Welders want a few hand tools within reach, so our folding table gets a rack between its rear legs. Allow for 3 kg: chipping hammer, brushes and pliers, with round shanks up to 18 mm and one flat tool up to 35 x 10 mm. Tools hang upright while the table stands.

The legs are 28.6 mm wide, 550 mm between centres and 521 mm apart inside. They lean 27 degrees from plumb, feet to the rear. Each offers one M6 clearance hole through its front and rear faces; the line through the two holes on the rear faces is the datum, 422 mm above the floor. The legs fold with the rack in place.

Hot tools, spatter and damp are to be expected. We make 20,000 tables a year, with one rack each.

A level shelf with holes holds tools by their heads, so that is the main shape: 1.52 mm DC01 sheet, 519 mm long, with 1 mm to spare at each leg.

Four 15 mm and four 20 mm holes take the round shanks, and a 40 x 15 mm slot in the middle takes the flat tool. They lie in one row, 19 mm behind the front edge, which keeps them clear of the bend.

The back is turned down 63 degrees, so the shelf is level when the back lies on legs that lean 27 degrees. It runs 579 mm, across both legs, with one 6.6 mm hole at each. One screw a side is enough. The tools hang about 25 mm in front of the screws, 29 N × 0.025 m = 0.7 Nm, and this presses the upper part of the back against the legs.

Holes and outline are cut in one compound die, the back is folded on a brake, and powder coat keeps off the damp.

CAD program (OpenSCAD, mm):

```openscad
// Tool rack. Drawn in place: a level shelf whose back lies on the rear legs.
// Origin on the floor below the middle of the table, y to the rear, z up;
// the datum line through the leg holes lies at y = 95.5, z = 422.2.

$fn = 96;

eps = 0.1;
INCH = 25.4;
GAUGE_16 = 1.52;
M6_HOLE = 6.6;
CORNER_R = 3;
FRAME_X = 275;
HINGE_Y = 30;
HINGE_Z = 528;
SPLAY = 27;
SIN = sin(SPLAY);
COS = cos(SPLAY);
LEG_W = INCH * 9 / 8;
LEG_D = INCH * 13 / 16;
RACK_T = GAUGE_16;
RACK_AT = 124;
RACK_Z = 437;
RACK_FRONT_Y = 52;
RACK_HOLES_Y = 71;
RACK_BELOW = 11;
RACK_HOLES = [[53, 15], [93, 15], [133, 20], [173, 20]];
RACK_SLOT = [40, 15];
BETWEEN_LEGS = 2 * FRAME_X - LEG_W - 2;
OVER_LEGS = 2 * FRAME_X + LEG_W;

// [y, z] of a point so far down a rear leg and so far outside its axis.
function rear_leg_point(station, out) =
    [HINGE_Y + station * SIN + out * COS, HINGE_Z - station * COS + out * SIN];

// Points of an arc about c from angle a to angle b.
function arc(c, r, a, b, steps = 16) =
    [for (i = [0:steps]) c + r * [cos(a + (b - a) * i / steps), sin(a + (b - a) * i / steps)]];

t = RACK_T;
out = (LEG_D + RACK_T) / 2;
RACK_BEND_AT = (HINGE_Z + out * SIN - RACK_Z + RACK_T / 2) / COS;

// The inside radius of the bend is one thickness.
bend_centre = [
    rear_leg_point(RACK_BEND_AT, out)[0] - 1.5 * t * tan((90 - SPLAY) / 2),
    RACK_Z - 2 * t
];

// On the hinge line: z up the rear legs, -y outward.
module rear() {
    rotate([0, 0, 180])
        translate([0, -HINGE_Y, HINGE_Z])
            rotate([-SPLAY, 0, 0])
                children();
}

// The bent sheet, a little larger all round than the rack cut from it.
module folded_sheet() {
    end = RACK_AT + RACK_BELOW + 1;
    rotate([90, 0, 90])
        linear_extrude(OVER_LEGS + 2, center = true)
            polygon(concat(
                [[RACK_FRONT_Y - 1, RACK_Z]],
                arc(bend_centre, 2 * t, 90, SPLAY),
                [rear_leg_point(end, out + t / 2), rear_leg_point(end, out - t / 2)],
                arc(bend_centre, t, SPLAY, 90),
                [[RACK_FRONT_Y - 1, RACK_Z - t]]
            ));
}

// Outline of the shelf from above, reaching down into the back.
module shelf_outline() {
    back_y = rear_leg_point(RACK_AT, out)[0];
    translate([0, 0, RACK_Z - 30])
        linear_extrude(31)
            hull() {
                for (side = [-1, 1])
                    translate([side * (BETWEEN_LEGS / 2 - CORNER_R), RACK_FRONT_Y + CORNER_R])
                        circle(CORNER_R);
                translate([-BETWEEN_LEGS / 2, back_y - 1])
                    square([BETWEEN_LEGS, 1]);
            }
}

// Outline of the back, square to the rear legs, with its screw holes.
module back_outline() {
    rear()
        translate([0, -LEG_D / 2 + eps, -RACK_AT])
            rotate([90, 0, 0])
                linear_extrude(t + 2 * eps)
                    difference() {
                        offset(CORNER_R)
                            square([OVER_LEGS - 2 * CORNER_R, 2 * (RACK_BELOW - CORNER_R)], center = true);
                        for (side = [-1, 1])
                            translate([side * FRAME_X, 0])
                                circle(M6_HOLE / 2);
                    }
}

module tool_holes() {
    translate([0, RACK_HOLES_Y, RACK_Z - t - eps])
        linear_extrude(t + 2 * eps) {
            hull()
                for (side = [-1, 1])
                    translate([side * (RACK_SLOT[0] - RACK_SLOT[1]) / 2, 0])
                        circle(RACK_SLOT[1] / 2);
            for (hole = RACK_HOLES, side = [-1, 1])
                translate([side * hole[0], 0])
                    circle(hole[1] / 2);
        }
}

module rack() {
    difference() {
        intersection() {
            folded_sheet();
            union() {
                shelf_outline();
                back_outline();
            }
        }
        tool_holes();
    }
}

rack();
```
